- Keeps two ball bearings in their bore in a crawler's lamp housing, when the turning camera head runs into something.
- Datum: the roll axis and the housing's rear floor, with which the rear bearing is flush. The aluminium floor can be tapped.
- Bearing: 32 mm outside; its outer ring starts at 28.2 mm diameter. Only that ring may be touched.
- A 26 mm clutch washer and spring turn on the same axis, right behind the bearing.
- A pinion bush, 8 mm outside, stands 3 mm out of the floor, 22.75 mm above the axis.
- Two 6 mm posts stand at 24.5 mm to either side and 9 mm up.
- A gear of 38 mm diameter turns 4 mm behind the floor.
- Push: 180 N, the crawler's full drive.
- Sealed, dry space. 200 a year.

This is a flat ring with screws, and nearly every edge answers to a neighbour. It is laser cut from 1.5 mm 304 and tumbled.

- **Bore, 29 mm:** it bears on the outer ring over the last 1.5 mm of radius, and clears the 26 mm clutch parts by 1.5 mm.
- **Outside, 45 mm:** the posts come within 23.1 mm of the axis, so 22.5 mm of radius leaves 0.6 mm.
- **Notch, 9 mm:** it lets the pinion bush through with about 0.5 mm all round. A second notch opposite lets the ring go in either way up.
- **Screws:** four M2.5 on a 39 mm circle, at 35° from the horizontal, clear of bearing and notches. Each takes 180 / 4 = 45 N. Button heads end 2.9 mm from the floor, 1.1 mm short of the gear.

CAD program (CadQuery, mm):

```python
"""Bearing retainer. One of its notches passes the pinion's bush, whichever way up it lies."""

import math
import cadquery as cq

SIDES = (1, -1)  # the two notches, one above the roll axis and one below
ROLL_M = 0.5
ROLL_Z = 74
ROLL_PINION_Z = 17
ROLL_CENTRES = ROLL_M * (ROLL_Z + ROLL_PINION_Z) / 2
RETAINER, RETAINER_BC, RETAINER_NOTCH = (29, 45, 1.5), 39, 9
CLEARANCE = {1.6: 1.8, 2: 2.4, 2.5: 2.9, 3: 3.4, 4: 4.5}


def polar(r, angle):
    return r * math.cos(math.radians(angle)), r * math.sin(math.radians(angle))


RETAINER_SCREWS = [polar(RETAINER_BC / 2, a) for a in (35, 145, 215, 325)]


def ring(bore, outside, width):
    return cq.Workplane("XY").circle(outside / 2).circle(bore / 2).extrude(width)


notches = (
    cq.Workplane("XY")
    .pushPoints([(0, s * ROLL_CENTRES) for s in SIDES])
    .circle(RETAINER_NOTCH / 2)
    .extrude(RETAINER[2])
)
screw_holes = (
    cq.Workplane("XY")
    .pushPoints(RETAINER_SCREWS)
    .circle(CLEARANCE[2.5] / 2)
    .extrude(RETAINER[2])
)

result = ring(*RETAINER).cut(notches).cut(screw_holes)
```
